- Job: clamps a robot's elbow joint together, and carries the pin on which a levelling crank turns.
- Datum: the arm head's face, z = 0, with a 100 mm bore.
- Twenty-one M12 screws pass through it: fifteen at radius 101, six at 74. A collar of 242 mm bore and 40 mm height surrounds it.
- The pin enters from the head's side. Its shank is 41.96 mm; its flange is 88 mm across, with four M8 screws on a 66 mm circle.
- The crank's hub starts at z = 83.
- Load: up to 12 kN across the pin at z = 110.
- The reducer is greased through it, at radius 78.
- Dusty surroundings; 120 a year.

A disc with a tall boss is lathe work, and turning bore, spigot and face together keeps the pin true to the elbow axis. C45 bar suits it, as nothing is welded.

The disc is 236 mm across and 40 mm thick, which leaves 3 mm inside the collar. Counterbores 13 mm deep hide the M12 heads. A spigot of 99.96 mm, 6 mm long, centres it in the head. Its inside is 90 mm, so the pin's flange fits within it and bolts to the disc from behind.

The boss is 80 mm across and ends at z = 81, 2 mm short of the crank's hub. That holds the pin as near the load as it can. At the boss's foot the lever is 70 mm: 12,000 x 70 / 46,400 mm³ = 18 MPa.

The grease way is an 8.5 mm hole with an M10 thread for its plug.

CAD program (build123d, mm):

```python
"""Elbow flange. The bright flange under the elbow's screws; it carries the bell crank's pin."""

import math
from build123d import *

PLAY = 0.04
ELBOW_GEAR = dict(ratio=162, flange=295, pilot=246, carrier=230, seat=55, rim=26, length=125, circle=272, screws=24, screw=12, nose=100, rear=180)
ELBOW_PORT = (78, 172)
ELBOW_FLANGE_D = 236
ELBOW_FLANGE_T = 40
SEAL = (42, 55, 7)
PIN_FLANGE = 88
PIN_CIRCLE = 66
LONG_BOSS = 81
PITCH = {3: 0.5, 4: 0.7, 5: 0.8, 6: 1, 8: 1.25, 10: 1.5, 12: 1.75, 16: 2, 20: 2.5}
CORE = {3: 2.5, 4: 3.3, 5: 4.2, 6: 5, 8: 6.8, 10: 8.5, 12: 10.2, 16: 14, 20: 17.5}
CLEAR = {3: 3.4, 4: 4.5, 5: 5.5, 6: 6.6, 8: 9, 10: 11, 12: 13.5, 16: 17.5, 20: 22}
COUNTERBORE = {6: 11, 8: 15, 10: 18, 12: 20, 16: 26}
CENTRE = [(0, 0)]


def polar(r, angle):
    return r * math.cos(math.radians(angle)), r * math.sin(math.radians(angle))


def ring(d, count, start=0):
    return [polar(d / 2, start + 360 * k / count) for k in range(count)]


def groups(start, *rows):
    """The three groups of screws in a cycloidal reducer's carrier; a row is (radius, count, degrees between)."""
    return [polar(r, start + 120 * g + step * (k - (count - 1) / 2)) for g in range(3) for r, count, step in rows for k in range(count)]


def rounds(d, z0, z1, at=CENTRE, mode=Mode.ADD):
    with Locations(*[(x, y, (z0 + z1) / 2) for x, y in at]):
        Cylinder(d / 2, abs(z1 - z0), mode=mode)


def holes(d, z0, z1, at=CENTRE):
    rounds(d, z0, z1, at, Mode.SUBTRACT)


def tapped(m, mouth, end, at=CENTRE):
    """Blind threads from mouth to end, drilled three pitches deeper."""
    holes(m, mouth, end, at)
    holes(CORE[m], end, end + math.copysign(3 * PITCH[m], end - mouth), at)


def grease_way(t, port):
    """Through a plate t thick, tapped M10 at the top for its plug."""
    holes(CORE[10], 0, t, [polar(*port)])
    holes(10, t, t - 14, [polar(*port)])


def sunk(m, mouth, end, at):
    """Clearance holes with a counterbore for a socket screw's head."""
    holes(CLEAR[m], mouth, end, at)
    holes(COUNTERBORE[m], mouth, mouth + math.copysign(m + 1, end - mouth), at)


def section(*points, edge=0.5):
    """Half a turned section from its (diameter, z) corners; edges that stand out are chamfered."""
    spots, outline = [Vector(d / 2, z) for d, z in points], []
    turn = sum(a.cross(b).Z for a, b in zip(spots, spots[1:] + spots[:1]))
    for a, b, c in zip(spots[-1:] + spots[:-1], spots, spots[1:] + spots[:1]):
        into, out = (b - a).normalized(), (c - b).normalized()
        square = into.cross(out).Z * math.copysign(1, turn) > 0.99 and b.X > 0 and min((b - a).length, (c - b).length) > 2.1 * edge > 0
        outline += [b - into * edge, b + out * edge] if square else [b]
    with BuildSketch(Plane.XZ, mode=Mode.PRIVATE) as half:
        Polygon(*outline, align=None)
    return half.sketch


HEAD_SCREWS = groups(20, (101, 5, 14), (74, 2, 20))
PIN_SCREWS = ring(PIN_CIRCLE, 4, 65)

spigot, bore = ELBOW_GEAR["nose"] - PLAY, SEAL[0]
with BuildPart() as flange:
    revolve(section((bore, 0), (PIN_FLANGE + 2, 0), (PIN_FLANGE + 2, -6), (spigot, -6), (spigot, 0), (ELBOW_FLANGE_D, 0), (ELBOW_FLANGE_D, ELBOW_FLANGE_T), (80, ELBOW_FLANGE_T), (80, LONG_BOSS), (bore, LONG_BOSS), edge=1), Axis.Z)
    sunk(12, ELBOW_FLANGE_T, 0, HEAD_SCREWS)
    grease_way(ELBOW_FLANGE_T, ELBOW_PORT)
    tapped(8, 0, 18, PIN_SCREWS)

result = flange.part
```
